A benchtop pipettor fills 96 wells at once with 96 air pistons. This part holds their cylinders. Datum: centre of its upper face, x to the right, y to the rear.
- 96 channels, 12 x 8, 9 mm apart.
- Pistons are 3 mm rods. Their ends travel from 2.6 to 46.6 mm below the datum. They may touch only their O-rings, 2.8 x 1.5 mm, which mustn't shuttle when the stroke reverses.
- A flat plate lies on top. Two 4 mm pins stand 5 mm out of it at (±45, 0), and six M3 screws come through, 7 mm out of it, at x = 0 and ±45, y = ±27.
- Each channel takes a nozzle from below: stud M4 x 0.5, 5.5 mm long, collar 7.4 mm, O-ring 4 x 1 mm.
- Four 4 mm rods slide through at (±27, ±18).
- Picking up tips presses the nozzles upward with 1,000 N in all.
- Wiped with 70% ethanol.
- 200 a year.

The pistons set the height: 46.6 mm down to their lowest ends, 0.9 mm of clearance and 5.5 mm of nozzle stud make 53 mm.

Each bore is 3.5 mm. That leaves 0.25 mm around the rod and is also the core size for the M4 x 0.5 thread. At 53 mm it is 15 diameters deep, so it is drilled from both faces.

The O-rings sit in 90° seats with 7.2 mm mouths. The plate above wedges each ring against cone and rod, so it has no end play. Neighbouring seats keep 1.8 mm between them, and 112 x 76 mm outside leaves 2.7 mm beyond the corner ones.

Below, recesses of 6.4 x 0.8 mm squeeze the 1 mm nozzle rings by 20%. The collars then bear on metal around them, at 1,000 / 96 = 10.4 N each.

The rods get 4.2 mm holes, the pins 4.1 mm.

It is milled from aluminium 6061-T6, with all holes from one datum, and black anodised.

The model, in CadQuery:

```python
"""Cylinder block. Origin: centre of its lower face, 53 mm below the brief's datum; z points up."""

import cadquery as cq

PITCH = {3: 0.5}
WELL = 9
CHANNELS = [(WELL * (i - 5.5), WELL * (j - 3.5)) for j in range(8) for i in range(12)]
HEAD = (112, 76)
HEAD_R = 7
BLOCK_H = 53
NOZZLE_M, NOZZLE_PITCH, NOZZLE_STUD = 4, 0.5, 5.5
PISTON_SEAT = 7.2  # mouth of a 90 degree seat: it wedges the greased O-ring against piston and seal plate, 16% and with no end play
NOZZLE_SEAT = (6.4, 0.8)
RODS = [(x * WELL, y * WELL) for x in (-3, 3) for y in (-2, 2)]
HEAD_SCREWS = [(x * WELL, y * WELL) for x in (-5, 0, 5) for y in (-3, 3)]
HEAD_SCREW_M, HEAD_SCREW_LENGTH, HEAD_SCREW_GRIP = 3, 16, 9
ROD_D = 4
HEAD_PIN = 4
PIN_PLAY = 0.1
PIN_OUT = 5
BLOCK_PIN_X = 5 * WELL

thread = PITCH[HEAD_SCREW_M]
thread_depth = HEAD_SCREW_LENGTH - HEAD_SCREW_GRIP + 2 * thread

body = (
    cq.Workplane("XY")
    .box(*HEAD, BLOCK_H, centered=(True, True, False))
    .edges("|Z").fillet(HEAD_R)
)

# Channels with piston seats above, and rod holes
body = (
    body.faces(">Z").workplane()
    .pushPoints(CHANNELS).cskHole(NOZZLE_M - NOZZLE_PITCH, PISTON_SEAT, 90)
    .faces(">Z").workplane()
    .pushPoints(RODS).hole(ROD_D + 0.2)
)

# Nozzle seats and threads
body = (
    body.faces("<Z").workplane()
    .pushPoints(CHANNELS).hole(*NOZZLE_SEAT)
    .faces("<Z").workplane()
    .pushPoints(CHANNELS).hole(NOZZLE_M, NOZZLE_STUD + 1)
)

# Pin holes and tapped holes for the head screws
body = (
    body.faces(">Z").workplane()
    .pushPoints([(-BLOCK_PIN_X, 0), (BLOCK_PIN_X, 0)]).hole(HEAD_PIN + PIN_PLAY, PIN_OUT + 1)
    .faces(">Z").workplane()
    .pushPoints(HEAD_SCREWS).hole(HEAD_SCREW_M, thread_depth)
    .faces(">Z").workplane()
    .pushPoints(HEAD_SCREWS).hole(HEAD_SCREW_M - thread, thread_depth + 3 * thread)
)

result = body
```
